In a prosthetic finger one link makes the outer segment bend together with the first. From the knuckle axis, one end turns on a fixed 2 mm pin, 5.4 mm outward and 4.5 mm toward the back of the hand. The other turns on a 2 mm pin in the outer segment, 5 mm beyond the middle joint and 5 mm to its palm side. That joint is 35 mm from the knuckle. With the knuckle 5° past straight, both segments must be in line. The link runs in slots 1.8 mm wide and must pass the knuckle's 3 mm pin and a spring coil of 5.8 mm round the middle joint, through 90° of knuckle travel. Gripping pulls it with up to 110 N, and forcing a closed finger open with up to 560 N. Four per hand, 80 a year.

The straight finger fixes the length: with the knuckle at -5° the two pins lie 35.4 mm apart. The slots allow 1.8 mm, so I take 1.5 mm sheet and keep 0.3 mm of play.

A straight bar as wide as the 4.8 mm eyes would run 1.7 mm into the spring with the finger open, and pass the knuckle's pin with only 0.4 mm to spare with it closed, since the link crosses from the back to the palm side. So it is a shallow S, hollowed on opposite edges near its two ends. That leaves about 2.7 mm of width, with the middle of the section up to 1 mm off the line of pull.

At 560 N this gives 138 MPa of tension and about 320 MPa of bending. Soft brass or plain nylon would not bear that, so I cut the link by laser from tempered 42CrMo4. The eyes are reamed to 2.05 mm, and nickel plating keeps rust off in an unsealed finger.

The part in build123d (millimetres):

```python
"""Coupling link. Hollowed where it passes the knuckle's pin and the return spring.

The origin is the fixed pin's axis, not the knuckle's; X runs to the outer segment's pin, Y toward the back of the finger.
"""

import math
from typing import NamedTuple
from build123d import *

CURL_RANGE = (-5, 85)
PROXIMAL = 35
LINK_FOOT = (5.4, 4.5)
LINK_HEAD = (5, -5)
LINK_T = 1.5
PIN = 2
X, Y, Z = Vector(1, 0, 0), Vector(0, 1, 0), Vector(0, 0, 1)
CUT = Mode.SUBTRACT
COARSE = {2: 0.4, 2.5: 0.45, 3: 0.5, 4: 0.7, 8: 1.25}


def polar(r, angle):
    return r * math.cos(math.radians(angle)), r * math.sin(math.radians(angle))


def turned(point, angle):
    """A point (x, z) turned about Y."""
    c, s = polar(1, angle)
    return point[0] * c + point[1] * s, point[1] * c - point[0] * s


def facing(at, direction, x_dir=None):
    return Plane(at, x_dir=x_dir, z_dir=direction).location


def closed(spans):
    """A face from spans, each a point or the three points of an arc, joined by straight lines."""
    edges = []
    for span, following in zip(spans, spans[1:] + spans[:1]):
        if len(span) == 3:
            edges.append(Edge.make_three_point_arc(*span))
        if (span[-1] - following[0]).length > 1e-6:
            edges.append(Edge.make_line(span[-1], following[0]))
    return Face(Wire(edges))


def outline(*corners):
    """A polygon of corners (x, y) or (x, y, fillet radius)."""
    points, spans = [Vector(c[0], c[1]) for c in corners], []
    for k, (corner, p) in enumerate(zip(corners, points)):
        a, b = (points[k - 1] - p).normalized(), (points[(k + 1) % len(points)] - p).normalized()
        r, half = corner[2] if len(corner) > 2 else 0, math.radians(a.get_angle(b)) / 2
        spans.append([p + a * (r / math.tan(half)), p + (a + b).normalized() * (r / math.sin(half) - r), p + b * (r / math.tan(half))] if r else [p])
    return closed(spans)


def belt(*discs):
    """The outline that runs anticlockwise round discs (x, y, radius); a negative radius is a hollow."""
    normals = [math.atan2(b[1] - a[1], b[0] - a[0]) - math.acos((a[2] - b[2]) / math.dist(a[:2], b[:2])) for a, b in zip(discs, discs[1:] + discs[:1])]
    spans = []
    for k, (x, y, r) in enumerate(discs):
        sweep = (normals[k] - normals[k - 1]) % math.tau - math.tau * (r < 0)
        spans.append([Vector(x + r * math.cos(t := normals[k - 1] + f * sweep), y + r * math.sin(t)) for f in ((0, 0.5, 1) if r else (0,))])
    return closed(spans)


def prism(face, axis, low, high):
    """A sketch extruded along X (drawn in y, z), Y (drawn in x, z) or Z (drawn in x, y)."""
    plane, along = {"X": (Plane.YZ, X), "Y": (Plane.XZ, Y), "Z": (Plane.XY, Z)}[axis]
    return Solid.extrude(Pos(along * low) * (plane * face), along * (high - low))


def pad(face, axis, low, high, mode=Mode.ADD):
    add(prism(face, axis, low, high), mode=mode)


def spin(profile, place=Location(), mode=Mode.ADD):
    """A profile of (radius, z) revolved about Z."""
    add(place * Solid.revolve(Plane.XZ * outline(*profile), 360, Axis.Z), mode=mode)


class Drilling(NamedTuple):
    """A hole of full diameter d to depth. kind: drill, ream or tap; sink: the diameter of its 90 degree mouth."""
    at: tuple
    along: tuple
    d: float
    depth: float
    kind: str = "drill"
    sink: float = 0
    fine: float = 0

    @property
    def pitch(self):
        return self.fine or COARSE.get(self.d, 0)

    @property
    def core(self):
        return {"drill": self.d, "ream": round(self.d - 0.2, 1), "tap": round(self.d - self.pitch, 2)}[self.kind]

    @property
    def core_depth(self):
        return self.depth + (1.6 * self.pitch if self.kind == "tap" else 0.6 * (self.kind == "ream"))

    @property
    def mouth(self):
        return self.sink or self.d + 0.6 * (self.kind != "drill")


def drill(holes):
    for h in holes:
        mouth = [(h.mouth / 2, 0), (h.d / 2, (h.mouth - h.d) / 2)] if h.mouth > h.d else [(h.d / 2, 0)]
        core = [(h.core / 2, h.depth), (h.core / 2, h.core_depth)] if h.core < h.d else []
        spin([(0, 0), *mouth, (h.d / 2, h.depth), *core, (0, h.core_depth + 0.3 * h.core)], facing(h.at, h.along), CUT)


COUPLING_LENGTH = round(math.dist(turned(LINK_FOOT, -CURL_RANGE[0]), (PROXIMAL + LINK_HEAD[0], LINK_HEAD[1])), 1)


def link_holes(length, thickness, pins=(PIN + 0.05, PIN + 0.05)):
    return [Drilling((x, 0, thickness), -Z, d, thickness + 0.5, "ream", d + 0.25) for x, d in zip((0, length), pins)]


def flat_link(shape, thickness, holes):
    with BuildPart() as part:
        pad(shape, "Z", 0, thickness)
        drill(holes)
    return part.part


COUPLING_HOLES = link_holes(COUPLING_LENGTH, LINK_T)

end = COUPLING_LENGTH

result = flat_link(belt((0, 0, 2.4), (6.5, -5.9, -5), (end - 8, 3.6, 6), (end, 0, 2.4), (end - 6.5, 4.3, -4), (7, -4.1, 6)), LINK_T, COUPLING_HOLES)
```
